- Tail, roof and nose of an inspection robot's upper body; one a year, for dry, dusty sites.
- Datum: floor under the robot's middle, nose toward −y.
- Hull rim: z 281, y ±310, 390 mm wide.
- Separate side walls lean in, leaving half-widths of 194 mm at z 354 and 161 mm at z 480, the roof.
- Deck rails: M5 at x ±103, y −155, 55, 280; 450 N in all, borne by ribs under the roof.
- A 72 mm pan housing passes the roof at (0, −25).
- 22 mm stop buttons: (±141, −148), (141, 280).
- Boards under the roof: 130 × 80 at (0, 120), 70 × 70 at (±45, 205); holes 4.5 mm from edges.
- Three 4 mm leads pass the roof ahead of the pan housing.
- Sonars, 38.2 mm at the nose, with a 43 mm flange that stays behind the sheet: two in the tail at x ±154, z 339; five ahead on their own panel, 66 mm apart at z 319.5.
- Tail door: 224 mm wide, z 298 to 476; 4 mm hinge rivets at x ±47 and ±79, z 288; M4 screws at x ±106, z 430.
- Two ties hold the tail to the hull: M4 at x ±152, z 289.
- A removable panel closes the sloping nose.

One 1.9 mm sheet of 5052 makes tail, roof, sloping nose and front band. It needs three bends and no seam across the roof. The side walls lean, so the blank tapers from about 389 mm at the band to 322 mm at the roof. The sides are welded on afterwards.

Ribs take the deck's load, so the roof is only pressed between them and the rails. That allows thin sheet.

The laser cuts the openings in the flat:

- A 76 mm hole gives the pan housing 2 mm all round.
- Two 66 × 15 mm slots take grommets for the leads.
- The tail opening is 200 mm wide, so the 224 mm door laps it by 12 mm each side.
- One 332 × 41 mm window in the band serves all five front sonars.

Board standoffs and the tail's M4 nuts press into the sheet, because 1.9 mm is too thin for good threads. Powder coat follows welding.

The part in FreeCAD (millimetres):

```python
"""Shell."""

import math

import FreeCAD as App
import Part
from FreeCAD import Vector

THIN = 0.91
SHEET = 1.9
HEAVY = 3.04
BEND_R = {THIN: 1, SHEET: 2, HEAVY: 4}
CLEAR = {2.5: 2.9, 3: 3.4, 4: 4.5, 5: 5.5, 6: 6.6, 8: 9}
CLINCH = {3: 4.2, 4: 5.4, 5: 6.4, 6: 8.7}  # holes for self-clinching nuts and standoffs
PANEL_HOLE = 22.3  # IEC 60947-5-1, 22 mm devices
RIVET_HOLE = 4.1


def grid(us, vs):
    return [(u, v) for u in us for v in vs]


def both(u):
    return (-u, u)


def around(centres, points):
    return [(u + a, v + b) for u, v in centres for a, b in points]


HULL_X = 198
HULL_Y = 310
SEAM_Z = 281
WALL_X = HULL_X - HEAVY
SHELL_X, ROOF_X, SHOULDER_Z, ROOF_Z, BROW_Y = WALL_X + SHEET, 163, 352, 480, -175
NOSE_ANGLE = math.atan2(ROOF_Z - SHOULDER_Z, BROW_Y + HULL_Y)
NOSE_L = (ROOF_Z - SHOULDER_Z) / math.sin(NOSE_ANGLE)
LEAN = math.atan2(SHELL_X - ROOF_X, ROOF_Z - SHOULDER_Z)
SHELL_SECTION = [(HULL_Y, SEAM_Z), (HULL_Y, ROOF_Z), (BROW_Y, ROOF_Z), (-HULL_Y, SHOULDER_Z), (-HULL_Y, SEAM_Z)]
NOSE_RIM, NOSE_BOLTS = 16, grid(both(150), (10, NOSE_L - 10.5))
BAND_WINDOW, BAND_BOLTS = (0, 319.5, 332, 41), grid(both(175), (302, 334))
SONAR_HOLE = 38.4
TAIL_SONARS = grid(both(154), [339])
STOPS = [*grid(both(141), [-148]), (141, 280)]
ROOF_SLOTS, SLOT_L, SLOT_W = [(-34, -105), (57, -151)], 66, 15
DOOR_X, DOOR_LOW, DOOR_TOP, DOOR_LAP, DOOR_BOLTS = 112, 298, 476, 12, grid(both(106), [430])
HINGES = grid(both(63), [295])
HINGE_RIVETS = both(16)
HINGE_DOWN = -7
TIES, TIE_BOLTS = grid(both(152), [SEAM_Z]), [(0, -8), (0, 8)]
BOARDS = {  # length, width, centres
    "Computer": (146, 102, [(0, -130)]),
    "Motor driver": (100, 80, [(-132, 82), (132, 82)]),
    "Power board": (120, 70, [(0, 99)]),
    "Sonar board": (70, 70, [(45, 205), (-45, 205)]),
    "Pan-tilt board": (130, 80, [(0, 120)])}
UNDER_ROOF = list(BOARDS)[3:]
BOARD_INSET = 4.5


def board_holes(name):
    length, width, _ = BOARDS[name]
    return grid(both(length / 2 - BOARD_INSET), both(width / 2 - BOARD_INSET))


ROOF_STANDOFFS = [p for name in UNDER_ROOF for p in around(BOARDS[name][2], board_holes(name))]
RAIL_X = 103
RAIL_ROOF_YS = (-155, 55, 280)
PAN_Y = -25
PAN_BODY_D = 72
PAN_ROOF_HOLE = PAN_BODY_D + 4
SIDE = App.Placement(Vector(0, 0, 0), App.Rotation(90, 0, 90))  # x along Y, y along Z
NOSE_BAND = App.Placement(Vector(0, -HULL_Y, 0), App.Rotation(0, 0, 90))
TAIL = App.Placement(Vector(0, HULL_Y, 0), App.Rotation(180, 0, 90))
ROOF = App.Placement(Vector(0, 0, ROOF_Z), App.Rotation())
NOSE = App.Placement(Vector(0, -HULL_Y, SHOULDER_Z), App.Rotation(0, 0, math.degrees(NOSE_ANGLE)))


def drill(plane, points, d, depth):
    return [Part.makeCylinder(d / 2, depth, Vector(u, v, -depth)).transformed(plane.toMatrix()) for u, v in points]


def shape(points, plane, low, high):
    """A polygon, extruded from low to high; a third number rounds that corner."""
    corners = [Vector(p[0], p[1], low) for p in points]
    runs = []
    for i, (point, corner) in enumerate(zip(points, corners)):
        if len(point) < 3:
            runs.append((corner,))
            continue
        r = point[2]
        back = (corners[i - 1] - corner).normalize()
        ahead = (corners[(i + 1) % len(corners)] - corner).normalize()
        half = back.getAngle(ahead) / 2
        reach = r / math.tan(half)
        middle = corner + (back + ahead).normalize() * (r / math.sin(half) - r)
        runs.append((corner + back * reach, middle, corner + ahead * reach))
    edges = []
    for run, following in zip(runs, runs[1:] + runs[:1]):
        if len(run) == 3:
            edges.append(Part.Arc(*run).toShape())
        edges.append(Part.LineSegment(run[-1], following[0]).toShape())
    solid = Part.Face(Part.Wire(edges)).extrude(Vector(0, 0, high - low))
    return solid.transformed(plane.toMatrix())


def window(plane, u, v, width, height, r, depth):
    a, b = width / 2, height / 2
    corners = [(u - a, v - b, r), (u + a, v - b, r), (u + a, v + b, r), (u - a, v + b, r)]
    return shape(corners, plane, -depth, 0)


def bent(points, t):
    """The section of a bent sheet, whose metal lies to the left of the points."""
    ways = [Vector(b[0] - a[0], b[1] - a[1], 0).normalize() for a, b in zip(points, points[1:])]
    near, far = [], []
    for point, a, b in zip(points, ways[:1] + ways, ways + ways[-1:]):
        across = Vector(point[0], point[1], 0) + Vector(-a.y - b.y, a.x + b.x, 0) * (t / (1 + a.dot(b)))
        turn = a.cross(b).z
        radii = [(BEND_R[t] + t,), (BEND_R[t],)][::1 if turn > 0 else -1] if abs(turn) > 1e-6 else [(), ()]
        near.append((*point, *radii[0]))
        far.append((across.x, across.y, *radii[1]))
    return near + far[::-1]


def inside_width(z):
    """Half the width between the leaning sides at that height."""
    return SHELL_X - (z - SHOULDER_Z) * math.tan(LEAN) - SHEET / math.cos(LEAN)


def nose_outline(low, high, inset, *r):
    right = [(inside_width(SHOULDER_Z + s * math.sin(NOSE_ANGLE)) - inset, s, *r) for s in (low, high)]
    return right + [(-p[0], *p[1:]) for p in right[::-1]]


def make_shell():
    knee, heel = 3, ROOF_Z - 5  # where the flats begin beside the bends
    roof, band = inside_width(ROOF_Z), inside_width(SHOULDER_Z + knee * math.sin(NOSE_ANGLE))
    past_knee = (knee * math.cos(NOSE_ANGLE) - HULL_Y, SHOULDER_Z + knee * math.sin(NOSE_ANGLE))
    tail = [(WALL_X, SEAM_Z), (WALL_X, SHOULDER_Z - 1), (inside_width(heel), heel)]
    shell = shape(bent([*SHELL_SECTION[:3], past_knee], SHEET), SIDE, -roof, roof)
    shell = shell.fuse([
        shape(bent([past_knee, *SHELL_SECTION[3:]], SHEET), SIDE, -band, band),
        shape(nose_outline(knee, NOSE_L - knee, 0), NOSE, -SHEET, 0),
        shape(tail + [(-x, z) for x, z in tail[::-1]], TAIL, -SHEET, 0),
    ]).removeSplitter()

    cuts = [shape(nose_outline(NOSE_RIM, NOSE_L - NOSE_RIM - 2, 11, 2), NOSE, -SHEET, 0)]
    cuts += drill(NOSE, NOSE_BOLTS, CLEAR[4], SHEET)
    cuts.append(window(NOSE_BAND, *BAND_WINDOW, 2, SHEET))
    cuts += drill(NOSE_BAND, BAND_BOLTS, CLEAR[4], SHEET)
    cuts += drill(ROOF, STOPS, PANEL_HOLE, SHEET)
    cuts += drill(ROOF, [(0, PAN_Y)], PAN_ROOF_HOLE, SHEET)
    cuts += drill(ROOF, ROOF_STANDOFFS, CLINCH[3], SHEET)
    cuts += drill(ROOF, grid(both(RAIL_X), RAIL_ROOF_YS), CLEAR[5], SHEET)
    for x, y in ROOF_SLOTS:
        cuts.append(window(ROOF, x, y, SLOT_L, SLOT_W, 7, SHEET))
    cuts.append(window(TAIL, 0, (DOOR_LOW + DOOR_TOP) / 2 - 1.5, 2 * (DOOR_X - DOOR_LAP), DOOR_TOP - DOOR_LOW - 15, 4, SHEET))
    cuts += drill(TAIL, TAIL_SONARS, SONAR_HOLE, SHEET)
    cuts += drill(TAIL, DOOR_BOLTS + around(TIES, TIE_BOLTS[1:]), CLINCH[4], SHEET)
    cuts += drill(TAIL, around(HINGES, grid(HINGE_RIVETS, [HINGE_DOWN])), RIVET_HOLE, SHEET)
    return shell.cut(cuts)


result = make_shell()
Part.show(result)
```
